Two side plates, 92 mm apart inside, form a robot's upper arm, and this piece ties them together. The origin is the shoulder axis; x runs to the elbow axis at 200 and y to the front. The near plate must be placed exactly. The far one is placed by its own bearings.

A motor 42.3 square with 4 mm corner chamfers sits at (102.8, 1.5), turned −26°. It slides 3 mm along x and reaches 72 in from the near plate; the bridge goes round it. The plates' front edge is at y = 31. The turret sweeps a radius of 56 about the origin, and its roof comes up to a line from (60, −10) to (130, −51). The elbow sweeps a radius of 64 about (200, 0), and its back comes up to a line from (126, −32) to (144, 31). Sideways the arm's end sees about 95 N. Fifty a year are built.

A closed tube between the plates resists twist and houses the motor too. I mill it from 6061 as one profile, 92 long, with inside corners of 7.5 so that a 14 mm cutter can clear them.

The five-sided outline runs from x = 61 to 135 and follows the swept neighbours. The motor's highest corner comes to y = 28, so a wall of 2 under the front face at 31 leaves 1 mm.

Four bosses, 8 across, run the whole length and take M4 screws, 10 deep, from each end. Two more hold 4 mm dowels on the near side, at (67, 11) and (124, −19), far apart so that they clock the plate well. The far end has screws only, since dowels there would fight the bearings that already place that plate.

CAD program (build123d, mm):

```python
"""Bridge."""

from dataclasses import dataclass
from build123d import *

GAP = 1
PITCH = {2.5: 0.45, 3: 0.5, 4: 0.7, 5: 0.8, 6: 1, 10: 1.5}
CLEARANCE = {2.5: 2.9, 3: 3.4, 4: 4.5, 5: 5.5, 6: 6.6}  # ISO 273, medium
COUNTERBORE = {2.5: 5, 3: 6, 4: 7.5, 5: 9.5}
COUNTERSINK = 2.24  # ISO 10642, times the thread
HEAD_SUNK = 0.3
LEAD_IN = 0.5
PRESS = 0.02
TRAY_CORNER = 7.5
TURRET_HALF = 45
WAIST = 31
CHEEK_IN = TURRET_HALF + GAP
BOSS_R = 4
BRIDGE = [(61, WAIST), (135, WAIST), (135, 5), (124, -36), (61, -5)]  # clear of the turret's roof and the elbow's back at their nearest
BRIDGE_WALL, BRIDGE_CORNER = 2, 5
BRIDGE_SCREWS, BRIDGE_DOWELS = [(67, 23), (129, 23), (67, -1), (121, -28)], [(67, 11), (124, -19)]


def above(points, z, frame=Location()):
    """Places on a face at height z that looks up."""
    return [frame * Pos(x, y, z) for x, y in points]


def below(points, z, frame=Location()):
    """Places on a face at height z that looks down."""
    return [frame * Pos(x, y, z) * Rot(180, 0, 0) for x, y in points]


@dataclass
class Holes:
    """Like holes; each runs down the z of its place. kind: clear, counterbored, countersunk, tapped, reamed, seat, flat or plain."""

    kind: str
    places: list
    size: float
    depth: float
    through: bool = True
    sink: float = 0
    pitch: float = 0

    def __post_init__(self):
        if self.kind == "counterbored":
            self.sink = self.sink or self.size + HEAD_SUNK
        if self.kind == "tapped":
            self.pitch = self.pitch or PITCH[self.size]

    @property
    def core(self):
        return round(self.size - self.pitch, 2)

    @property
    def drilled(self):
        return self.depth + 3 * self.pitch

    def seats(self, lift=0):
        """Where the heads bear, or what stands that far above them."""
        return [place * Pos(0, 0, lift - self.sink) for place in self.places]


def blind(kind, places, size, depth, **more):
    return Holes(kind, places, size, depth, through=False, **more)


DOWN = (Align.CENTER, Align.CENTER, Align.MAX)


def drill(table):
    """Cuts a table of holes in the part that is being built."""
    for h in table.values():
        with Locations(*h.places):
            if h.kind == "counterbored":
                CounterBoreHole(CLEARANCE[h.size] / 2, COUNTERBORE[h.size] / 2, h.sink, h.depth)
            elif h.kind == "countersunk":
                CounterSinkHole(CLEARANCE[h.size] / 2, COUNTERSINK * h.size / 2, h.depth, 90)
            elif h.kind == "seat":
                Cylinder(h.size / 2, h.depth, align=DOWN, mode=Mode.SUBTRACT)
                Cone(h.size / 2, h.size / 2 + LEAD_IN, LEAD_IN, align=DOWN, mode=Mode.SUBTRACT)
            else:
                Cylinder((CLEARANCE[h.size] if h.kind == "clear" else h.size) / 2, h.depth, align=DOWN, mode=Mode.SUBTRACT)
                if h.kind == "tapped" and not h.through:
                    Cylinder(h.core / 2, h.drilled, align=DOWN, mode=Mode.SUBTRACT)


class R(float):
    """The radius of an outline's corner; a plain number there is a chamfer."""


def outline(*corners):
    with BuildSketch() as shape:
        Polygon(*[c[:2] for c in corners], align=None)
        for x, y, size in (c for c in corners if len(c) > 2):
            (fillet if isinstance(size, R) else chamfer)(shape.vertices().sort_by_distance((x, y, 0))[0], float(size))
    return shape.sketch


def discs(points, diameter):
    with BuildSketch() as shape:
        with Locations(*points):
            Circle(diameter / 2)
    return shape.sketch


def pocket(shape, corner, wall=0, bosses=(), within=None):
    """What a cutter can clear inside a shape's wall and round its bosses."""
    with BuildSketch() as room:
        add(shape)
        if wall:
            offset(amount=-wall)
        if within:
            add(within, mode=Mode.INTERSECT)
        for boss in bosses:
            add(boss, mode=Mode.SUBTRACT)
        offset(room.faces().sort_by(SortBy.AREA)[-1], -corner)
        offset(amount=corner)
    return room.sketch


def slab(shape, z0, z1, mode=Mode.ADD, plane=Plane.XY):
    """Extrudes a sketch between two heights, in the part that is being built."""
    extrude(plane.offset(z0) * shape, z1 - z0, dir=plane.z_dir, mode=mode)


def bridge_outline(margin=0):
    with BuildSketch() as shape:
        add(outline(*[(*corner, R(BRIDGE_CORNER)) for corner in BRIDGE]))
        if margin:
            offset(amount=margin)
    return shape.sketch


def bridge_room():
    return pocket(bridge_outline(), TRAY_CORNER, BRIDGE_WALL, [discs(BRIDGE_SCREWS + BRIDGE_DOWELS, 2 * BOSS_R)])


BRIDGE_HOLES = {
    "near screws": blind("tapped", above(BRIDGE_SCREWS, CHEEK_IN), 4, 10),
    "near dowels": blind("reamed", above(BRIDGE_DOWELS, CHEEK_IN), 4 - PRESS, 7),
    "far screws": blind("tapped", below(BRIDGE_SCREWS, -CHEEK_IN), 4, 10),
}

with BuildPart() as bridge:  # joins the side plates and houses the motor
    slab(bridge_outline(), -CHEEK_IN, CHEEK_IN)
    slab(bridge_room(), -CHEEK_IN, CHEEK_IN, Mode.SUBTRACT)
    drill(BRIDGE_HOLES)

result = bridge.part
```
